- Job: the deck of a small camera-towing cart. Everything else hangs from it.
- Datum: x rearward from the wheel axis, y right from the centre line.
- Dolly: a 1/4-20 UNC screw passes down at (-122.5, 0) into a flat face under the deck.
- Accessories: 1/4-20 UNC screws at (-94.5, 0) and (-70, 0).
- Drives below: M3 countersunk screws, 5.6 mm heads, at (±8.5, ±25.7).
- Open box below: 92 x 92 mm, x from -63 to 29. Its 2.9 mm countersunk screws are at (-57.7, ±22) and (21.5, ±40).
- Push button: M10 body at (-41.7, -31.5).
- Two 4 mm square switch knobs, centred at (-31.4, 25.8) and (-31.4, 37.3), slide ±2 mm along x. Each needs its three positions marked.
- Tyres: inner faces at y = ±47.75.
- Load: 30 N down at either accessory screw, held at the dolly screw and the wheel axis.
- Handled daily, indoors. 5,000 a year.

A flat deck with many holes suits 3 mm aluminium 5052-H32. A laser cuts the outline; one machining set-up adds holes, threads, seats and marks. Black anodising resists daily handling.

The full 92 mm width covers the box and leaves 1.75 mm to each tyre. Ahead of the box the plate narrows to a tongue with a 15.5 mm tip radius round the dolly screw.

The dolly screw carries up to 30 x 94.5 / 122.5 = 23.1 N. At the front accessory hole that gives 647 N mm on a net width of 42.6 mm, or 10.1 MPa, so strength does not set the thickness. The countersinks do: with heads sunk 0.5 mm, 1.4 mm of straight hole remains. The accessory threads get about two turns.

The dolly hole is 6.8 mm for free passage. The knob slots are 11.5 x 5 mm, which leaves at least 0.36 mm round each knob. Three engraved ticks lie beside each knob, one for each position: the outer ticks start 2 mm from the middle one, as far as the knob moves to either side. At a wider pitch of 3.8 mm the knob would stop about midway between two ticks. A 0.4 mm deep recess, 7.5 x 30 mm, lies near the rear edge.

CAD program (CadQuery, mm):

```python
"""Plate."""

from math import atan2, cos, radians, sin, tan
import cadquery as cq

plate_t = 3
plate_w = 92
rear_x = 29
hitch_x = -122.5
tip_r = 15.5
tongue_angle = 16.5
neck_x = -88.3
corner_r, shoulder_r, neck_r = 5, 8, 2
edge_chamfer = 0.4
hitch_d = 6.8  # clears the 1/4-20 UNC screw knob that couples the dolly; this loose knob is left out
accessory_xs = (-94.5, -70)
accessory_d = 6.35
hitch_mouth_d, accessory_mouth_d = 7.5, 7
screw_hole_d = 3.4
screw_head_d, head_seat_d, head_sink = 5.6, 6, 0.5
box_screws = [(x, side * y) for x, y in ((-57.7, 22), (21.5, 40)) for side in (-1, 1)]
mount_pitch, mount_y = 17, 25.7
mount_screws = [(end * mount_pitch / 2, side * mount_y) for side in (-1, 1) for end in (-1, 1)]
badge_x, badge_w, badge_l, badge_r, badge_depth = 17.3, 7.5, 30, 2, 0.4
button_at = (-41.7, -31.5)
button_hole_d = 10.2
switch_x, direction_y, speed_y = -31.4, 25.8, 37.3
knob_slot_l, knob_slot_w = 11.5, 5
tick_near, tick_knee, tick_far, tick_pitch, tick_splay = 3.5, 4.6, 5.7, 2, 0.7  # the pitch is the knobs' travel to either side
tick_w, tick_depth = 0.5, 0.22


def plate_blank():
    tangent = (hitch_x - tip_r * sin(radians(tongue_angle)), tip_r * cos(radians(tongue_angle)))
    neck_y = tangent[1] + (neck_x - tangent[0]) * tan(radians(tongue_angle))
    shoulder_x = neck_x + plate_w / 2 - neck_y
    side = [tangent, (neck_x, neck_y), (shoulder_x, plate_w / 2), (rear_x, plate_w / 2)]
    other = [(x, -y) for x, y in side]
    blank = (
        cq.Workplane("XY")
        .polyline([*other, *reversed(side)])
        .threePointArc((hitch_x - tip_r, 0), other[0])
        .close()
        .extrude(plate_t)
    )
    for x, radius in ((rear_x, corner_r), (shoulder_x, shoulder_r), (neck_x, neck_r)):
        blank = blank.edges("|Z").filter(lambda e: abs(e.Center().x - x) < 0.01).fillet(radius)
    return blank.faces(">Z").edges().chamfer(edge_chamfer)


def bent_outline(depth):
    """Outline of the right-hand tick at a depth below the top; its walls slope at 45 degrees."""
    r = tick_w / 2 - depth
    x, far_x = tick_pitch, tick_pitch + tick_splay
    bend = atan2(tick_splay, tick_far - tick_knee)
    nx, ny = r * cos(bend), r * sin(bend)
    return (
        cq.Workplane("XY", origin=(0, 0, plate_t - depth))
        .moveTo(x - r, -tick_near)
        .lineTo(x - r, -tick_knee)
        .threePointArc(
            (x - r * cos(bend / 2), -tick_knee - r * sin(bend / 2)),
            (x - nx, -tick_knee - ny),
        )
        .lineTo(far_x - nx, -tick_far - ny)
        .threePointArc((far_x + ny, -tick_far - nx), (far_x + nx, -tick_far + ny))
        .lineTo(x + r, -tick_knee + r * tan(bend / 2))
        .lineTo(x + r, -tick_near)
        .threePointArc((x, -tick_near + r), (x - r, -tick_near))
        .close()
        .val()
    )


def ticks():
    """The three position marks beside each knob; the outer ones bend away from the middle."""
    length = tick_far - tick_near
    floor_w = tick_w - 2 * tick_depth
    middle = (
        cq.Workplane("XY", origin=(0, -(tick_near + tick_far) / 2, plate_t))
        .slot2D(length + tick_w, tick_w, 90)
        .workplane(offset=-tick_depth)
        .slot2D(length + floor_w, floor_w, 90)
        .loft(ruled=True)
    )
    outer = cq.Workplane(obj=cq.Solid.makeLoft([bent_outline(0), bent_outline(tick_depth)], True))
    return middle.union(outer).union(outer.mirror("YZ"))


seat_depth = head_sink - (head_seat_d - screw_head_d) / 2

plate = (
    plate_blank()
    .faces(">Z").workplane(origin=(0, 0, 0))
    .pushPoints([(hitch_x, 0)])
    .cskHole(hitch_d, hitch_mouth_d, 90)
    .faces(">Z").workplane(origin=(0, 0, 0))
    .pushPoints([(x, 0) for x in accessory_xs])
    .cskHole(accessory_d, accessory_mouth_d, 90)
    .faces(">Z").workplane(origin=(0, 0, 0))
    .pushPoints([button_at])
    .hole(button_hole_d)
    .faces(">Z").workplane(origin=(0, 0, 0))
    .pushPoints(box_screws + mount_screws)
    .circle(head_seat_d / 2)
    .cutBlind(-seat_depth)
    .faces(">Z").workplane(offset=-seat_depth, origin=(0, 0, 0))
    .pushPoints(box_screws + mount_screws)
    .cskHole(screw_hole_d, head_seat_d, 90)
    .faces(">Z").workplane(origin=(0, 0, 0))
    .pushPoints([(switch_x, direction_y), (switch_x, speed_y)])
    .slot2D(knob_slot_l, knob_slot_w)
    .cutThruAll()
    .faces(">Z").workplane(origin=(badge_x, 0, 0))
    .placeSketch(cq.Sketch().rect(badge_w, badge_l).vertices().fillet(badge_r))
    .cutBlind(-badge_depth)
)

marks = ticks()
for y in (direction_y, speed_y):
    plate = plate.cut(marks.translate((switch_x, y, 0)))

result = plate
```
